Two cables meet on this part inside a 1,000 V terminal block. It carries 192 A between them, and 8.4 kA for one second.

Take its middle as datum. At 19.5 mm to each side, a steel clamp frame surrounds it, 14.5 mm wide inside with 2.4 mm corner radii. The frame presses the cable on the back face with 8 kN, while a screw's flat tip, 6.4 mm across, pushes on the front face. The frame must close on a conductor only 3.2 mm thick. Fully open, it is 23 mm high inside, and 15 mm of that must stay free for the cable.

The frames sweep from 10.7 to 28.3 mm on each side of the middle. The plastic housing can support the part between them and beyond them, out to 30.4 mm. A link to the next block is screwed on at the middle with an M5 screw, from the front. Yearly need: 100,000.

Current and fault heating ask for section, and the frame limits the width. Copper ETP, 14 × 7 mm, keeps 93 mm² after rounding and grooves, or 2.1 A/mm². Beside the M5 hole 58.6 mm² remain, at 3.3 A/mm². The one-second fault heats that neck by about 125 K from 20 °C if no heat escapes.

Corner radii of 2.15 mm clear the frame's bends, so its floor can come right down to the contact face. Five grooves, 0.4 mm deep, give the strands edges to bite on. They run lengthwise, so the whole section can be drawn as strip. Each piece is then only sawn off, drilled, tapped, tumbled and tin plated.

At 60 mm long, it rests 1.7 mm in the housing beyond each frame. The screw tip presses with 8,000 / 32 ≈ 250 MPa over a small area, which the surrounding copper supports.

The part in build123d (millimetres):

```python
"""Current bar. Origin in the middle of the front face; the length runs along Z, and the grooved back face lies at Y = 7."""

from build123d import *

BAR_L = 60
BAR_W = 14
BAR_T = 7
LINK_THREAD = 5
SERRATIONS, SERRATION_PITCH, SERRATION_W, SERRATION_DEEP = 5, 1.6, 1, 0.4
BEND_R = 2.4
YOKE_IN = 14.5


def bar_section():
    """Its corners follow the yoke's bends, so that the flat, serrated face shuts on the smallest cable."""
    with BuildSketch() as section:
        RectangleRounded(BAR_W, BAR_T, BEND_R - (YOKE_IN - BAR_W) / 2, align=(Align.CENTER, Align.MIN))
        with Locations((0, BAR_T)), GridLocations(SERRATION_PITCH, 0, SERRATIONS, 1):
            Polygon((-SERRATION_W / 2, 0), (0, -SERRATION_DEEP), (SERRATION_W / 2, 0), align=None, mode=Mode.SUBTRACT)
    return section.face()


with BuildPart() as bar:
    extrude(bar_section(), BAR_L / 2, both=True)
    Cylinder(LINK_THREAD / 2, 3 * BAR_T, rotation=(90, 0, 0), mode=Mode.SUBTRACT)

result = bar.part
```
